Please design the side member of a spraying drone's frame; one piece must serve left and right. We need 600 a year.

Datum: its middle; x forward, y outboard, z up.
- Corner blocks: shoulders at x ±243; spigots 18.4 × 57.4, 32 long, needing 0.3 mm clearance all round; M5 threads in them at x ±221, z ±22, reached from inboard.
- Tank seats: stand on z = 32, 25 wide, centred at x -56 and 147. Each has M4 screws 20 either side and a sensor lead down its middle.
- Arm holders: on y = 12.5, M5 screws right through at x ±140, z ±12, with 7 mm sleeves from outboard. Their nuts, or a beam, bear on y = -12.5.
- Cables run inside. Some leave inboard at x -108 through a 25 mm grommet.

At full thrust it bends with up to 310 N·m about y. Spray and wash water get in.

The spigots with their clearance ask for a 19 × 58 mm bore, and the seating faces for 25 × 64 mm outside. That is a box section with 3 mm walls, which also carries the cables. I saw it from 6061-T6 to 486 mm, drill it in a jig and anodise it.

Less the seat holes, the section modulus is about 6,300 mm³, so 310 N·m gives 49 MPa, far below yield. The 0.3 mm gap is for adhesive. The M5 screws, through 5.5 mm holes in the inner wall, keep the bond from peeling.

At each arm holder the outer wall has 7.2 mm holes and the inner wall 5.5 mm. The sleeve passes the first and stands on the second, so the screw can't crush the box.

To serve both sides, the rail is turned over about its length. The seat holes, 6 mm and countersunk for rivet nuts, are therefore drilled top and bottom. Those left over underneath drain the water.

The model, in CadQuery:

```python
"""Side rail."""

import cadquery as cq

RAIL_W, RAIL_H, RAIL_WALL = 25, 64, 3  # width and wall
RAIL_END = 243
SPIGOT_SCREW, SPIGOT_SCREW_Z = 22, 22  # from the shoulder, from the middle
RAIL_DRAIN_X, RAIL_PORT_X, RAIL_PORT_D = -20, -108, 25
RIVET_D = 6
RIVET_HEAD = 7
HOLDER_X, HOLDER_SCREW_Z, CRUSH_D = 140, 12, 7
SEAT_XS = (-56, 147)
SEAT_SCREW_X = 20

RAIL_SCREW_X = RAIL_END - SPIGOT_SCREW
PIERCE = RAIL_WALL + 1


def box_section(plane, width, length, wall):
    """A length of box section as high as the rails."""
    return (
        cq.Workplane(plane)
        .rect(width, RAIL_H)
        .rect(width - 2 * wall, RAIL_H - 2 * wall)
        .extrude(length / 2, both=True)
    )


def make_side_rail():
    front = cq.Workplane("XZ", origin=(0, -RAIL_W / 2, 0))
    back = cq.Workplane("ZX", origin=(0, RAIL_W / 2, 0))  # local x is Z, local y is X
    top = cq.Workplane("XY", origin=(0, 0, RAIL_H / 2))
    bottom = cq.Workplane("YX", origin=(0, 0, -RAIL_H / 2))  # local x is Y, local y is X
    rivet_xs = [x + side * SEAT_SCREW_X for x in SEAT_XS for side in (-1, 0, 1)]

    rail = box_section("YZ", RAIL_W, 2 * RAIL_END, RAIL_WALL)
    rail = (
        rail.copyWorkplane(front)
        .rarray(2 * RAIL_SCREW_X, 2 * SPIGOT_SCREW_Z, 2, 2)
        .hole(5.5, PIERCE)
        .copyWorkplane(front)
        .rarray(2 * HOLDER_X, 2 * HOLDER_SCREW_Z, 2, 2)
        .hole(5.5, PIERCE)
        .copyWorkplane(front)
        .pushPoints([(RAIL_PORT_X, 0)])
        .hole(RAIL_PORT_D, PIERCE)
    )
    rail = (
        rail.copyWorkplane(back)
        .rarray(2 * HOLDER_SCREW_Z, 2 * HOLDER_X, 2, 2)
        .hole(CRUSH_D + 0.2, PIERCE)
        .copyWorkplane(back)
        .pushPoints([(0, RAIL_DRAIN_X)])
        .hole(6, PIERCE)
    )
    # The right rail is the left one turned over; the seats' spare holes underneath drain it.
    return (
        rail.copyWorkplane(top)
        .pushPoints([(x, 0) for x in rivet_xs])
        .cskHole(RIVET_D, RIVET_HEAD, 90, PIERCE)
        .copyWorkplane(bottom)
        .pushPoints([(0, x) for x in rivet_xs])
        .cskHole(RIVET_D, RIVET_HEAD, 90, PIERCE)
    )


result = make_side_rail()
```
